The front of a robot vacuum cleaner rides on a barrel roller, 24 mm across and 20 wide, on a 3 x 28 mm steel pin, and this piece carries the roller and swivels with it. Heights are from the floor and places from the swivel axis: the roller's pin lies 12 up and 5 behind, the chassis has a well 42 across whose roof is at 31, and a 4 mm steel stem with a 7 x 1.2 mm head below its shank reaches from 25.8 up through that roof, where it turns freely. The roller carries 5 N, and 7 N push it rearward at a 5 mm rug edge. Users must take out roller and pin by hand to clear hair, and put them back, for years; 30,000 are needed annually.

The fork must turn on a plastic roof without grease and have a spring in it for the pin, so acetal is the choice, moulded in one piece.

A round dish, 39.6 mm across, nearly closes the 42 mm well against hair. The roller's window leaves about 0.5 mm at each side. Above it, an 8 mm boss bears on the well's roof, and the stem is pressed into its 3.94 mm bore.

The pin enters two slots from below, past a throat of 2.6 mm. Stiff lips would have to be forced apart by 0.4 mm each time. Slits therefore free the leading lip of each slot as a finger 1.4 mm thick, which bends at about 3 % strain. I expect some 15 N to push the pin in, still to be tested. The running loads don't touch the fingers: weight goes into the slot's roof, and a rug edge pushes the pin against the solid trailing lip.

The part in FreeCAD (millimetres):

```python
"""Caster fork."""

import math
import FreeCAD as App
import Part
from FreeCAD import Vector

DRAFT = 0.6
THIN = 2
LEAD_IN = 0.3  # at the mouth of a bore
CASTER_WELL = 42
TRAIL = 5
ROLLER_D = 24
ROLLER_W = 20
ROLLER_PIN = (3, 28)
STEM_D = 4
STEM_Z = (25.8, 46)
Z_CASTER_SEAT = 31
PIN_THROAT, PIN_FINGER, FINGER_SLIT = 2.6, (13.1, 1.4, 16.5), 1.2  # the roller's pin snaps past two fingers: outer side, thickness, root


def rect(sides, z, r=0):
    """The outline of a rectangle (x0, x1, y0, y1) at height z, its corners rounded by r."""
    x0, x1, y0, y1 = sides
    if not r:
        return Part.makePolygon([Vector(x0, y0, z), Vector(x1, y0, z), Vector(x1, y1, z), Vector(x0, y1, z), Vector(x0, y0, z)])
    corners = [(x1 - r, y0 + r, 270), (x1 - r, y1 - r, 0), (x0 + r, y1 - r, 90), (x0 + r, y0 + r, 180)]
    arcs = [Part.makeCircle(r, Vector(x, y, z), Vector(0, 0, 1), a, a + 90) for x, y, a in corners]
    edges = []
    for arc, after in zip(arcs, arcs[1:] + arcs[:1]):
        edges += [arc, Part.makeLine(arc.Vertexes[-1].Point, after.Vertexes[0].Point)]
    return Part.Wire(edges)


def grown(sides, by):
    x0, x1, y0, y1 = sides
    return x0 - by, x1 + by, y0 - by, y1 + by


def prism(sides, z0, z1, r=0, draft=DRAFT):
    """The rectangle extruded from z0 to z1; it narrows on the way, or widens with a negative draft."""
    inset = (z1 - z0) * math.tan(math.radians(draft))
    return Part.makeLoft([rect(sides, z0, r), rect(grown(sides, -inset), z1, r - inset if r else 0)], True, True)


def across(points, x0, x1):
    """A polygon in y and z, extruded along x."""
    outline = [Vector(x0, y, z) for y, z in points]
    return Part.Face(Part.makePolygon(outline + outline[:1])).extrude(Vector(x1 - x0, 0, 0))


def post(d, z0, z1, draft=DRAFT):
    return Part.makeCone(d / 2, d / 2 - (z1 - z0) * math.tan(math.radians(draft)), z1 - z0, Vector(0, 0, z0))


def eased(d, mouth, end, lead=LEAD_IN):
    """A bore with a lead-in at its mouth."""
    return turned([(0, mouth), (d / 2 + lead, mouth), (d / 2, mouth + math.copysign(lead, end - mouth)), (d / 2, end), (0, end)])


def turned(profile):
    """A profile of (r, z) revolved about an upright axis; the seam lies to the rear."""
    outline = [Vector(0, -r, z) for r, z in profile]
    return Part.Face(Part.makePolygon(outline + outline[:1])).revolve(Vector(0, 0, 0), Vector(0, 0, 1), 360)


def both(shape):
    return [shape, shape.mirror(Vector(0, 0, 0), Vector(1, 0, 0))]


r, z, (pin, pin_l) = CASTER_WELL / 2 - 1.2, ROLLER_D / 2, ROLLER_PIN
window, window_r = (-10.6, 10.6, -TRAIL - 12.9, -TRAIL + 12.9), 5
dish = [(0, 7), (14, 7), (r, 12), (r, 14), (0, 14)]
(side, t, root), lip = PIN_FINGER, PIN_THROAT / 2
face, back = lip - TRAIL, lip - TRAIL + t
slits = (ROLLER_W / 2, side + FINGER_SLIT, face - FINGER_SLIT, back + FINGER_SLIT)

fork = turned(dish).cut(turned([(0, 9), (13.4, 9), (r - 1.8, 12.9), (r - 1.8, 15), (0, 15)]))
housing = prism(grown(window, 1.7), 7, STEM_Z[0] + THIN, window_r + 1.7)
fork = fork.multiFuse([
    housing.common(turned(dish[:4] + [(r - 0.3, 30), (0, 30)])),
    prism((-pin_l / 2 - 1.3, pin_l / 2 + 1.3, -TRAIL - 3.2, -TRAIL + 3.2), 8.8, z + 3.5, 1),
    post(8, STEM_Z[0], Z_CASTER_SEAT),
    *both(prism(grown(slits, 1.3), 8.8, root + 1.5)),
]).removeSplitter()

fork = fork.cut(prism(window, 6, STEM_Z[0], window_r))
fork = fork.cut(eased(STEM_D - 0.06, STEM_Z[0], Z_CASTER_SEAT))

fork = fork.cut(Part.makeCylinder(pin / 2, pin_l + 0.2, Vector(pin_l / 2 + 0.1, -TRAIL, z), Vector(-1, 0, 0)))
throat = [(-TRAIL + 2, 6), (-TRAIL + lip, z - 1.5), (-TRAIL + lip, z),
          (-TRAIL - lip, z), (-TRAIL - lip, z - 1.5), (-TRAIL - 2, 6)]
fork = fork.cut(across(throat, -pin_l / 2 - 0.1, pin_l / 2 + 0.1))

# Slits free the leading lip of each slot as a finger; the load bears on the roof and the trailing lip
finger = prism((0, side, face, back), 7, root, draft=-DRAFT)
for slit in both(prism(slits, 7, root).cut(finger)):
    fork = fork.cut(slit)

result = fork.removeSplitter()
Part.show(result)
```
